In a robot vacuum cleaner the fine filter stands upright in the dust bin, and all air must go through it. Dust that slips past its frame ends up in the fan. This part closes the gap.

- Filter frame: ABS, 17.1 mm high and 137.2 mm wide where the part sits, corner radius 0.9 mm, 19 mm deep along the air.
- Passage in the bin: 20.1 mm from floor to cover, about 140.2 mm between the side walls.
- The frame slides in from above with the part on it. The cover then closes the top.
- Pressure across the filter: 1.6 kPa at most.
- The cover is held by a light hand latch, so the part must yield easily.
- It comes out with the filter for cleaning, many times a year.
- 100,000 a year.

The gap is about 1.5 mm on all four sides, so one closed ring of soft foam can seal it, with no joint at the corners. It is die-cut from 4 mm sheet, which needs only a cheap steel-rule die.

Inside, the ring has the frame's own size, 17.1 x 137.2 mm, so it lies snugly round it and can be bonded. Outside it measures 21.3 x 141.4 mm. The band is thus 2.1 mm thick when free and is squeezed by nearly 30 per cent. That seals against 1.6 kPa, yet asks little of the latch. It also leaves some squeeze if the cover bows slightly.

The sheet's 4 mm becomes the width of the band along the air. That is enough to bond it to the frame, and narrow enough that the filter slides down between the side walls without much drag.

The model, in OpenSCAD:

```openscad
// Filter gasket. It lies round the frame, so that no air passes between frame, bin and cover. x is up, y across the bin and z with the air.

$fn = 96;

FINE_DRAFT = 0.6;  // degrees, here the taper of the filter frame's outside along the air
BIN_Z = [16.6, 63.7];
BIN_STEP = [36, 43.5];
BIN_WALL = 1.8;
COVER_SEAL = [2.5, 1.7];
COVER_Z = BIN_Z[1] + COVER_SEAL[1];
FILTER_X = [35.6, 54.6];
FILTER_Y = 68.7;
SEAL = [2, 1.4];
SEAL_X = [45, 49];
eps = 0.01;

function lean(height, draft) = abs(height) * tan(draft);

// A rectangle over +-x and +-y with corner radius r, grown all round.
module plate(x, y, r = 0, grow = 0) {
    if (r > 0)
        offset(r = r + grow)
            square([2 * (x - r), 2 * (y - r)], center = true);
    else
        square([2 * (x + grow), 2 * (y + grow)], center = true);
}

FILTER_H = COVER_Z - BIN_STEP[1] - BIN_WALL - 2 * SEAL[1];
thickness = SEAL_X[1] - SEAL_X[0];

module outer() {
    plate(FILTER_H / 2, FILTER_Y, grow = SEAL[0]);
}

module inner() {
    plate(FILTER_H / 2, FILTER_Y, 1, -lean(SEAL_X[0] - FILTER_X[0], FINE_DRAFT));
}

module ring() {
    difference() {
        linear_extrude(thickness)
            outer();
        translate([0, 0, -eps])
            linear_extrude(thickness + 2 * eps)
                inner();
    }
}

ring();
```
